Two ball nuts raise the deck frame of a lifting trolley. Each nut carries a steel bridge, and two of these parts link each bridge to the frame above.

1. The frame's underside is 100 mm above the bridge's top face, and stays parallel to it.
2. Bridge and frame each have two 9 mm holes per part, 28 mm apart, centred on the part's axis.
3. On its way the part passes a fixed plate through a 62 × 21 mm window, long side in line with the holes. It must not touch.
4. Load per part at the drive's peak: 3.7 kN, pushing up against a jammed frame or pulling it onto its lower stops.
5. Yearly need: 1,200, for dry indoor use.

This is a short strut, and its joints set its size rather than its stress: 3,700 N on 50 × 15 mm is 5 MPa. Standard 6061-T6 flat bar already has that section, so the shop only saws it, faces both ends to 100 mm and taps them.

Each end has two M8 threads at ±14 mm, to match the 9 mm holes. Across the 15 mm thickness they leave 3.5 mm of metal each side. In tension each screw takes 3.7 / 2 = 1.85 kN. The thread is 20 mm deep, 2.5 diameters, because aluminium threads are weaker than the screws.

In the window the bar has 6 mm at each end and 3 mm at each face. Both ends are alike, so it can't be fitted upside down. The faced length matters most, since the four parts together set the deck frame level.

The part in OpenSCAD (millimetres):

```openscad
// Side plate.

$fn = 96;

PITCH = 1.25;  // M8
CORE = 6.8;
STROKE = 60;
SIDE_PLATE_W = 50;
SIDE_PLATE_T = 15;
SIDE_PLATE_HOLE = 14;
UPPER_STOP_H = 15;
LOWER_STOP_H = 10;
TOP_PLATE_T = 15;
SIDE_PLATE_L = STROKE + UPPER_STOP_H + TOP_PLATE_T + LOWER_STOP_H;
SIDE_PLATE_TAP = 20;
eps = 0.01;

// Tapped blind hole that goes down from the origin.
module blind_tap(d, depth) {
    // depth of the core drill to its shoulder and to its point
    shoulder = depth + 3 * PITCH;
    point = shoulder + CORE / 2 * tan(31);

    rotate_extrude()
        polygon([
            [0, eps],
            [0, -point],
            [CORE / 2, -shoulder],
            [CORE / 2, -depth],
            [d / 2, -depth],
            [d / 2, eps]
        ]);
}

difference() {
    translate([-SIDE_PLATE_W / 2, -SIDE_PLATE_T / 2, 0])
        cube([SIDE_PLATE_W, SIDE_PLATE_T, SIDE_PLATE_L]);

    for (s = [-1, 1]) {
        translate([s * SIDE_PLATE_HOLE, 0, 0])
            mirror([0, 0, 1])
                blind_tap(8, SIDE_PLATE_TAP);
        translate([s * SIDE_PLATE_HOLE, 0, SIDE_PLATE_L])
            blind_tap(8, SIDE_PLATE_TAP);
    }
}
```
